- A threaded metal end for an insulating rod that moves a 40.5 kV contact. The rod is epoxy, 44 mm across, and is cast round one such end at top and bottom. 6,000 a year.
- Datum: the rod's end face.
- At the top a stud M16 enters 19 mm, and its collar must seat on metal, not on resin.
- At the bottom an M16 screw enters 13 to 19 mm, depending on the setting. A locking screw runs through its middle and needs a centred seat for its 6.8 mm tip, beyond the thread.
- Load: 2.6 kN in compression; allow the same in tension, to part contacts that stick. 10,000 operations.
- It must not turn in the resin when the screws are tightened.

Six thousand small round pieces a year with an internal thread suit bar turning, so the steel is free-cutting 11SMnPb30, zinc plated. One design serves both ends of the rod.

The shank is 27 mm across and goes 33 mm into the resin, which leaves 8.5 mm of epoxy round it. A smooth shank would have only the resin's bond to stop it turning, so a straight knurl of 1 mm pitch runs from 3 mm inside the rod's end face to the waist. Its 85 grooves are 0.4 mm deep, and the shank stays 27 mm across the crests. On one side the grooves' flanks offer 85 x 13.5 x 0.4 = 459 mm² at a radius of 13.3 mm, so even 50 N m on the screws presses the resin with only 8 MPa. A waist 6 mm wide and 1.5 mm deep holds it lengthwise: its inner shoulder, clear of the knurl, has π/4 x (27² - 24²) = 120 mm², so 2.6 kN presses the resin with 22 MPa even if the bond fails. The buried end is rounded to 3 mm, since a sharp edge there would concentrate both field and shrinkage stress.

The outer face stands 1 mm proud, so that the stud's collar meets steel. The M16 thread is 20 mm deep, enough for the deepest setting. The core hole runs 6 mm further and ends in the drill's cone, which centres the locking screw's tip. At the waist, 4 mm of steel remains outside the thread.

The part in OpenSCAD (millimetres):

```openscad
// Rod socket.

$fn = 96;

EDGE = 0.5;
PITCH = 2;   // ISO 261, M16
CORE = 14;   // core drill
SOCKET_D = 27;
SOCKET_DEPTH = 33;
SOCKET_PROUD = 1;
SOCKET_THREAD = 20;
THREAD_D = 16;
WAIST_DEPTH = 1.5;
WAIST_LENGTH = 6;
END_ROUND = 3;
KNURL_PITCH = 1;
KNURL_DEPTH = 0.4;
KNURL_FROM = 3;   // inside the rod's end face; it ends at the waist
eps = 0.01;

// Blind thread: a countersunk mouth, and a core hole three pitches deeper that ends in the drill's point.
module tapped(d, pitch, core, depth) {
    floor_z = depth + 3 * pitch;
    rotate_extrude()
        polygon([
            [0, -eps], [d / 2 + EDGE, -eps], [d / 2 + EDGE, 0],
            [d / 2, EDGE], [d / 2, depth],
            [core / 2, depth], [core / 2, floor_z],
            [0, floor_z + 0.3 * core]
        ]);
}

// A shank with a waist that the resin keys into and a round end.
// It stands proud below z = 0, with a chamfered rim.
module cast_in(d, depth, proud) {
    r = d / 2;
    waist = depth / 2;
    steps = 24;
    rotate_extrude()
        polygon(concat(
            [
                [0, -proud], [r - EDGE, -proud], [r, EDGE - proud],
                [r, waist], [r - WAIST_DEPTH, waist],
                [r - WAIST_DEPTH, waist + WAIST_LENGTH], [r, waist + WAIST_LENGTH]
            ],
            [for (i = [0:steps]) let (a = 90 * i / steps)
                [r - END_ROUND + END_ROUND * cos(a), depth - END_ROUND + END_ROUND * sin(a)]],
            [[0, depth]]
        ));
}

// The grooves of a straight knurl, 90 degrees wide; d is across its crests.
module knurl(d, pitch, depth, length) {
    count = round(PI * d / pitch);
    linear_extrude(height = length)
        for (k = [0:count - 1])
            rotate(360 * k / count)
                translate([d / 2, 0])
                    polygon([[-depth, 0], [eps, -depth - eps], [eps, depth + eps]]);
}

difference() {
    cast_in(SOCKET_D, SOCKET_DEPTH, SOCKET_PROUD);
    translate([0, 0, KNURL_FROM])
        knurl(SOCKET_D, KNURL_PITCH, KNURL_DEPTH, SOCKET_DEPTH / 2 - KNURL_FROM + eps);
    translate([0, 0, -SOCKET_PROUD])
        tapped(THREAD_D, PITCH, CORE, SOCKET_THREAD);
}
```
